- Pivot bearing for three swinging levers in a tape machine: two that press a roller on the tape, and one that senses the tape's pull. One design must serve all three; 120 a year.
- Each lever is a 4 mm stainless plate with a reamed 10 mm hole. The hub must stay fixed in it.
- The pivot is a fixed steel stud of 7.96 mm. Between the face behind the lever and the stud's head there are 18.2 to 18.3 mm, lever included.
- Press levers: 4 N on a roller whose middle overhangs 42.7 mm behind the lever's rear face. It may lean 0.2 mm at most.
- Third lever, in a jam: 32 N, up to 30 mm in front of it and 107 mm from the pivot, while the lever lies on a stop 40 mm from the pivot.
- Motion: 12 degrees by hand, on the third lever 30 degrees again and again. Grease is allowed.
- In front of the lever, keep within 13 mm of the axis.

The overhung roller decides the length. With 0.04 mm of play on the stud, a hub as thin as the 4 mm lever would let the roller tilt by 0.04 / 4 x 44.7 = 0.45 mm. At 18 mm long it is 0.04 / 18 x 51.7 = 0.11 mm. This length also fills the stud, with 0.2 to 0.3 mm of end play.

In a jam the stop pushes back on the third lever with 32 N x 107 mm / 40 mm = 86 N, 7 mm behind the hub's middle. Pull and stop tilt the hub on the stud the same way, with 32 N x 25 mm + 86 N x 7 mm = 1.4 N m, or 1.4 N m / 12 mm = 117 N at each end of the bore. The stud also holds the difference of the two, 86 N - 32 N = 54 N. That adds 27 N at the rear end and takes as much off at the front, so they bear 144 N and 90 N.

The first 4 mm are 10.03 mm across, a press fit in the lever's 10 mm hole. The rest is 12 mm, so a 1 mm shoulder stops against the plate and holds the lever square.

Phosphor bronze runs well on a steel stud with grease at these slow swings. The hub is turned from bar, with the 8 mm bore and the press seat cut in one chucking so that they run true to each other.

The part in CadQuery (millimetres):

```python
"""Lever hub. Pressed into the lever and greased; its length bears the overhung roller."""

import cadquery as cq

TIGHT = 0.03  # interference of a turned piece in a reamed hole
LEVER_Y = (-51.1, -47.1)
LEVER_PIVOT_D = 8
LEVER_HUB_D = 12
LEVER_HUB_SEAT = 10
LEVER_HUB_L = 18
LEAD = 0.3  # lead-in at both ends


def extent(span):
    return abs(span[1] - span[0])


seat_l = extent(LEVER_Y)

hub = (
    cq.Workplane("XY")
    .circle((LEVER_HUB_SEAT + TIGHT) / 2)
    .extrude(seat_l)
    .faces(">Z")
    .workplane()
    .circle(LEVER_HUB_D / 2)
    .extrude(LEVER_HUB_L - seat_l)
    .faces("<Z or >Z")
    .edges()
    .chamfer(LEAD)
    .faces(">Z")
    .workplane()
    .hole(LEVER_PIVOT_D)
)

result = hub
```
